- Stops air whistling from a bass cabinet past an amplifier's front plate and sockets; 50,000 yearly.
- Positions x/z, mm. Plate 140×85.5, centre 0/42.75, end radius 46; Ø4.2 screw holes ±63.5/42.75, ±35/7.25, ±35/78.25. Cut-out 100×60, same centre.
- To seal round: bushes Ø7 −36.5/27.5, −24.4/27.5, −13.3/27.5, 9.6/62.5; lamp Ø3 26.1/40.3; sleeve Ø4.5 20.2/56.9; housings 22×15.5 27.9/28.75, 7.4×6.1 −2/24.05, 9×11 6.6/26.5, 13.1×5.7 −7.3/47.8, 6×5.4 17.9/48.7, 14×1.9 7.7/53.95, 6×6 34.1/40.9.
- Clamped against the plate, to be cleared: brackets 6×20.4 ±46/31.2; phono block 25.7×17.3 −29.2/42.75; microphone jack 16×13.5 −11/62.25; rocker 13.2×8.2 (14.8 wide over its barbs) −0.3/38.2.
- Button stems Ø3.7 slide at 25.85/47.4, 34.1/47.4, 42.35/47.4; switch faces and board edges stand 2 mm behind the plate.
- Beside a mains inlet; dry, 50 °C.

One sheet has to seal against the wood and round the sockets, so it must be soft. Closed-cell, flame-retardant foam with an adhesive face does both, and a steel-rule die cuts it in one stroke.

It is 3 mm thick. The switch faces and board edges stand 2 mm behind the plate, so they press 1 mm into it. The switches therefore seal on the foam's face while the button stems run free in 4.4 mm holes.

Openings round the bushes and most housings are 0.3 mm undersize a side, so the foam grips. The USB opening matches its shell. Clamped parts get 0.2 mm of clearance, so that no foam is trapped under them. The rocker's opening is 15.2 mm wide, because its barbs are 14.8 mm across where they catch behind the plate. An opening of 13.6 mm would clear only its body, and each barb would run 0.6 mm into the foam.

The left bracket and the phono block are so close that only a 0.55 mm strip would remain between their openings. They share one opening instead.

The tweeter socket (7.4×6.1) and the DC jack (9×11) stand only 0.4 mm apart and share an opening too. No foam reaches between them, so a slit of 0.4×5.5 mm would leak and might whistle. It is filled with neutral-cure silicone, from the board up to the tweeter socket's top, before the gasket goes on.

The outline lies 0.5 mm inside the plate's edge. At the cut-out's corners 5.8 mm of foam still bears on the wood.

The model, in FreeCAD:

```python
"""Gasket, lying flat: its y is the brief's z, and its adhesive face, at z = 3, goes against the plate."""

import math

import FreeCAD as App
import Part
from FreeCAD import Vector

PLATE_L = 140
PLATE_H = 85.5
END_R = 46
FIXING_D, FIXING_X, FIXING_Z, FIXING_END = 4.2, 35, 35.5, 63.5
FIXINGS = [(side * x, PLATE_H / 2 + z) for side in (-1, 1) for x, z in ((FIXING_END, 0), (FIXING_X, FIXING_Z), (FIXING_X, -FIXING_Z))]
SCREW_X = 46
PLAY, WINDOW_R, HOUSING_R = 0.35, 0.8, 0.5
GASKET_T, GASKET_INSET, GRIP, GASKET_PLAY = 3, 0.5, 0.3, 0.2
BOARD_T = 1.6
MAIN_TOP, PLAYER_Z, MIC_Z = 21, 51.4, 69
PLAYER_TOP = PLAYER_Z + BOARD_T
SPACER_L = 10
BRACKET_W = 6
BRACKET_H = PLAYER_Z - SPACER_L - MAIN_TOP
POT_XS, MIC_POT_X = (-36.5, -24.4, -13.3), 9.6  # volume, treble, bass; microphone
POT_AXIS = 6.5
POT_FACE = 3.5
BUSH_D = 7
SHAFTS = [*[(x, POT_FACE, MAIN_TOP + POT_AXIS) for x in POT_XS], (MIC_POT_X, POT_FACE, MIC_Z - POT_AXIS)]
TWEETER_X = -2
TWEETER = (7.4, 7, 6.1)
DC_X = 6.6
DC_BODY = (9, 14.5, 11)
INLET_X = 27.9
INLET_BODY = (22, 22, 15.5)
ROCKER_AT = (-0.3, 38.2)
ROCKER_BODY = (13.2, 8.2, 11)
BARB = 0.8
PHONO_X = -29.2
PHONO_SCREW_AXIS = 13.8
PHONO_BODY = (25.7, 11, 12.5)
PHONO_BOSS_D = 7
USB_X = -7.3
USB_AXIS = 3.6
USB_WALL = 0.3
USB_MOUTH = (12.5, 5.1)
CARD_X = 7.7
CARD_BODY = (14, 15, 1.9)
IR_JACK_X = 17.9
IR_JACK_AXIS = 2.7
IR_JACK_BODY = (6, 14, 5.4)
BUTTON_X = 34.1
BUTTON_PITCH = 8.25
BUTTON_AXIS = 4
BUTTON_XS = [BUTTON_X + k * BUTTON_PITCH for k in (-1, 0, 1)]
BUTTON_FACE = 2
STEM_D = 3.7
STEM_GUIDE = 3
STEMS = [(x, BUTTON_FACE + STEM_GUIDE, PLAYER_Z - BUTTON_AXIS) for x in BUTTON_XS]
LAMP_AT = (26.1, 40.3)
LAMP_D = 3
EYE_AT = (BUTTON_X, 40.9)
EYE_W = 6
MIC_X = -11
MIC_BODY = (16, 26.5, 13.5)
AERIAL_AT = (20.2, 56.9)
GROMMET_FLANGE_D = 4.5


def window(x, z, w, h, r=WINDOW_R):
    """Corners (x, z, radius) of a rectangle, anticlockwise from the lower left."""
    return [(x + i * w / 2, z + k * h / 2, r) for i, k in ((-1, -1), (1, -1), (1, 1), (-1, 1))]


def socket_windows(play):
    """A window for the inlet, and a stepped one that tweeter socket and DC jack share."""
    inlet, tweeter, dc = (window(x, MAIN_TOP + h / 2, w + 2 * play, h + 2 * play)
                          for x, (w, _, h) in ((INLET_X, INLET_BODY), (TWEETER_X, TWEETER), (DC_X, DC_BODY)))
    return inlet, [tweeter[0], *dc[1:], (dc[0][0], tweeter[3][1], WINDOW_R), tweeter[3]]


def rounded(corners):
    """The prism inside corners (x, y, radius), which share one radius."""
    outline = Part.makePolygon([Vector(x, y, 0) for x, y, _ in [*corners, corners[0]]])
    prism = Part.Face(outline).extrude(Vector(0, 0, GASKET_T))
    upright = [edge for edge in prism.Edges if edge.BoundBox.ZLength > GASKET_T / 2]
    return prism.makeFillet(corners[0][2], upright)


def gasket_holes():
    """x, z and diameter; the buttons' stems run free, and their switches seal on the foam's face."""
    return [*[(x, z, FIXING_D + 2 * PLAY) for x, z in FIXINGS],
            *[(x, z, BUSH_D - 2 * GRIP) for x, _, z in SHAFTS],
            *[(x, z, STEM_D + 2 * PLAY) for x, _, z in STEMS],
            (*LAMP_AT, LAMP_D - GRIP),
            (*AERIAL_AT, GROMMET_FLANGE_D - 2 * GRIP)]


def gasket_windows():
    """The foam grips what passes through the plate, and clears what is clamped to it."""
    def around(x, z, w, h, play=GASKET_PLAY):
        return window(x, z, w + 2 * play, h + 2 * play, HOUSING_R)

    left, right = (around(side * SCREW_X, MAIN_TOP + BRACKET_H / 2, BRACKET_W, BRACKET_H) for side in (-1, 1))
    phono_h = PHONO_SCREW_AXIS + PHONO_BOSS_D / 2
    phono = around(PHONO_X, PLAYER_Z - phono_h / 2, PHONO_BODY[0], phono_h)
    return [[*left[:2], (left[1][0], phono[0][1], HOUSING_R), *phono[1:], (phono[0][0], left[3][1], HOUSING_R), left[3]], right,
            around(MIC_X, MIC_Z - MIC_BODY[2] / 2, *MIC_BODY[::2]),
            around(*ROCKER_AT, ROCKER_BODY[0] + 2 * BARB, ROCKER_BODY[1]),
            around(*EYE_AT, EYE_W, EYE_W, -GRIP),
            *socket_windows(-GRIP),  # silicone, undrawn, fills the gap between tweeter socket and DC jack
            around(USB_X, PLAYER_Z - USB_AXIS, *USB_MOUTH, USB_WALL),
            around(IR_JACK_X, PLAYER_Z - IR_JACK_AXIS, *IR_JACK_BODY[::2], -GRIP),
            window(CARD_X, PLAYER_TOP + CARD_BODY[2] / 2, CARD_BODY[0] - 2 * GRIP, GASKET_T / 2, HOUSING_R)]


def oval(inset=0):
    """The plate's outline, as thick as the gasket: two arcs that meet the straight edges at a corner."""
    bottom, middle, top = inset, PLATE_H / 2, PLATE_H - inset
    end_x = PLATE_L / 2 - inset
    corner_x = PLATE_L / 2 - END_R + math.sqrt((END_R - inset) ** 2 - (middle - inset) ** 2)
    a, b = Vector(corner_x, bottom, 0), Vector(corner_x, top, 0)
    c, d = Vector(-corner_x, top, 0), Vector(-corner_x, bottom, 0)
    outline = Part.Wire([
        Part.Arc(a, Vector(end_x, middle, 0), b).toShape(),
        Part.LineSegment(b, c).toShape(),
        Part.Arc(c, Vector(-end_x, middle, 0), d).toShape(),
        Part.LineSegment(d, a).toShape(),
    ])
    return Part.Face(outline).extrude(Vector(0, 0, GASKET_T))


gasket = oval(GASKET_INSET)
for x, z, d in gasket_holes():
    gasket = gasket.cut(Part.makeCylinder(d / 2, GASKET_T, Vector(x, z, 0)))
for corners in gasket_windows():
    gasket = gasket.cut(rounded(corners))

result = gasket
Part.show(result)
```
